This shaft joins a field robot's wheel leg to its steering drive. Heights are from the leg's top face.

- Leg: 40 mm centring bore, six M8 threads on a 78 mm circle.
- Shaft seal for a 50 mm diameter, at 28 to 36.
- Two taper roller bearings 32008, bore 40: cones at 37 to 56 and 80 to 99, with a loose spacer between. The upper cone must slide on over its seat.
- Shaft nut M40 × 1.5, 9 high, at 99.
- Worm reducer with a 25 mm hollow shaft from 110 to 209, driven by an 8 × 7 × 50 key.

Worst loads: 1.57 kN sideways at the ground, 563 mm below the datum; 3 kN upward; 110 N m of steering torque. Up to height 27 there is room for a radius of 63. Mud and water reach the lower end. 400 a year.

Bending governs. At the lower bearing it is 1.57 kN × 0.60 m = 0.94 kN m, which gives 150 MPa in the 40 mm seat. I turn the shaft in one piece from C45, zinc plate it against the wet, and grind the bearing and seal seats last. Left on the seats, 8 µm of zinc would add 0.016 mm to the diameter and take all the upper cone's play. The bare seats are greased.

- A 98 × 8 mm flange takes the six bolts, and a 4 mm pilot centres it in the leg.
- The 50 mm neck carries the seal and ends in the shoulder for the lower cone. The corner between shoulder and seat has a radius of 0.8 mm, because the bending peaks just there and a sharp corner would start a crack; the cone's own 1 mm corner clears that.
- The lower seat grips its cone by 0.012 mm. From 59 upward the seat is 0.016 mm under size, so the lower cone passes freely and the upper one can be pushed down by the nut.
- A 3 mm relief lets the thread run out under the nut.
- The 25 mm stub ends at 205, inside the reducer. At 110 N m its torsion is about 60 MPa, counted on the 21 mm left beside the keyway. The keyway is closed at both ends, so the key can't wander.

The model, in FreeCAD:

```python
"""Steering shaft. z = 0 lies 26 above the leg's top face, so the flange's underside is at z = -26."""

import math
import FreeCAD as App
import Part
from FreeCAD import Vector

TYRE_D = 510
AXLE_Z = TYRE_D / 2
BOX_Z = 589
SHAFT_FLANGE_D, SHAFT_FLANGE_T, SHAFT_BOLT_R = 98, 8, 39
SHAFT_PILOT_D, SHAFT_PILOT_L, NECK_D = 40, 4, 50
TAPER_D = 40
TAPER_T = 19
SHOULDER_Z = 11
BEARING_GAP = 24
LOWER_CUP_Z = SHOULDER_Z + TAPER_T
UPPER_CUP_Z = LOWER_CUP_Z + BEARING_GAP
NUT_Z = UPPER_CUP_Z + TAPER_T
RELIEF_D, RELIEF_W, THREAD_END = 37.6, 3, 83
STUB_D, STUB_END, STEER_KEY, STEER_KEY_Z = 25, 179, (8, 7, 50, 4), 136  # DIN 6885 key: width, height, length, depth
LEG_TOP = 308
SLIP = 0.04
SEAT = 0.012
CONE_PLAY = 0.016  # g6 under the upper taper cone, so that the lower one slides over that seat
KEY_GRIP = 0.02  # on the width
CLEAR = {3: 3.4, 4: 4.5, 5: 5.5, 6: 6.6, 8: 9}
UP = Vector(0, 0, 1)


def ring(radius, count, z=0, start=0):
    return [polar(radius, start + 360 * k / count, z) for k in range(count)]


def polar(radius, angle, z=0):
    return Vector(radius * math.cos(math.radians(angle)), radius * math.sin(math.radians(angle)), z)


def outline(points):
    """A face of the (radius, z) polygon; a third number rounds that corner."""
    corners = [Vector(p[0], 0, p[1]) for p in points]
    edges = []
    last = corners[-1]
    for i, p in enumerate(points):
        corner = corners[i]
        if len(p) == 3:
            radius = p[2]
            back = (corners[i - 1] - corner).normalize()
            ahead = (corners[(i + 1) % len(corners)] - corner).normalize()
            half = back.getAngle(ahead) / 2
            start = corner + back * (radius / math.tan(half))
            end = corner + ahead * (radius / math.tan(half))
            middle = corner + (back + ahead).normalize() * (radius / math.sin(half) - radius)
            edges.append(Part.LineSegment(last, start).toShape())
            edges.append(Part.Arc(start, middle, end).toShape())
            last = end
        else:
            edges.append(Part.LineSegment(last, corner).toShape())
            last = corner
    return Part.Face(Part.Wire(edges))


def turned(points):
    """Revolves (radius, z) points about z."""
    return outline(points).revolve(Vector(0, 0, 0), UP, 360)


def keyway(key, shaft_d, z):
    """A closed keyway on the +x side of a shaft along z."""
    width, _, length, depth = key
    width -= KEY_GRIP
    x, r = shaft_d / 2 - depth, width / 2
    low, high = z - length / 2 + r, z + length / 2 - r
    slot = Part.Wire([
        Part.LineSegment(Vector(x, r, low), Vector(x, r, high)).toShape(),
        Part.Arc(Vector(x, r, high), Vector(x, 0, high + r), Vector(x, -r, high)).toShape(),
        Part.LineSegment(Vector(x, -r, high), Vector(x, -r, low)).toShape(),
        Part.Arc(Vector(x, -r, low), Vector(x, 0, low - r), Vector(x, r, low)).toShape(),
    ])
    return Part.Face(slot).extrude(Vector(depth + 1, 0, 0))


FLANGE_Z = AXLE_Z + LEG_TOP - BOX_Z
SHAFT_LINE = [((SHAFT_PILOT_D - SLIP) / 2 - 0.8, FLANGE_Z - SHAFT_PILOT_L), ((SHAFT_PILOT_D - SLIP) / 2, FLANGE_Z - SHAFT_PILOT_L + 0.8),
              ((SHAFT_PILOT_D - SLIP) / 2, FLANGE_Z), (SHAFT_FLANGE_D / 2, FLANGE_Z), (SHAFT_FLANGE_D / 2, FLANGE_Z + SHAFT_FLANGE_T),
              (NECK_D / 2 + 2, FLANGE_Z + SHAFT_FLANGE_T), (NECK_D / 2, FLANGE_Z + SHAFT_FLANGE_T + 2), (NECK_D / 2, SHOULDER_Z - 2.5), (NECK_D / 2 - 1.2, SHOULDER_Z),
              ((TAPER_D + SEAT) / 2, SHOULDER_Z, 0.8), ((TAPER_D + SEAT) / 2, LOWER_CUP_Z + 1), ((TAPER_D - CONE_PLAY) / 2, LOWER_CUP_Z + 3), ((TAPER_D - CONE_PLAY) / 2, NUT_Z - 2),
              (TAPER_D / 2, NUT_Z), (TAPER_D / 2, THREAD_END - 1.2), (TAPER_D / 2 - 1.2, THREAD_END),
              ((STUB_D - 0.02) / 2, THREAD_END), ((STUB_D - 0.02) / 2, STUB_END - 1), ((STUB_D - 0.02) / 2 - 1, STUB_END)]
SHAFT_RELIEF = (NUT_Z + 0.5 - RELIEF_W, NUT_Z + 0.5)
SHAFT_HOLES = [Part.makeCylinder(CLEAR[8] / 2, SHAFT_FLANGE_T, p, UP) for p in ring(SHAFT_BOLT_R, 6, FLANGE_Z)]

shaft = turned([(0, SHAFT_LINE[0][1]), *SHAFT_LINE, (0, STUB_END)])
shaft = shaft.cut(turned(list(zip((RELIEF_D / 2, TAPER_D, TAPER_D, RELIEF_D / 2), sorted(SHAFT_RELIEF * 2)))))
shaft = shaft.cut(keyway(STEER_KEY, STUB_D, STEER_KEY_Z))
shaft = shaft.cut(SHAFT_HOLES)

result = shaft
Part.show(result)
```
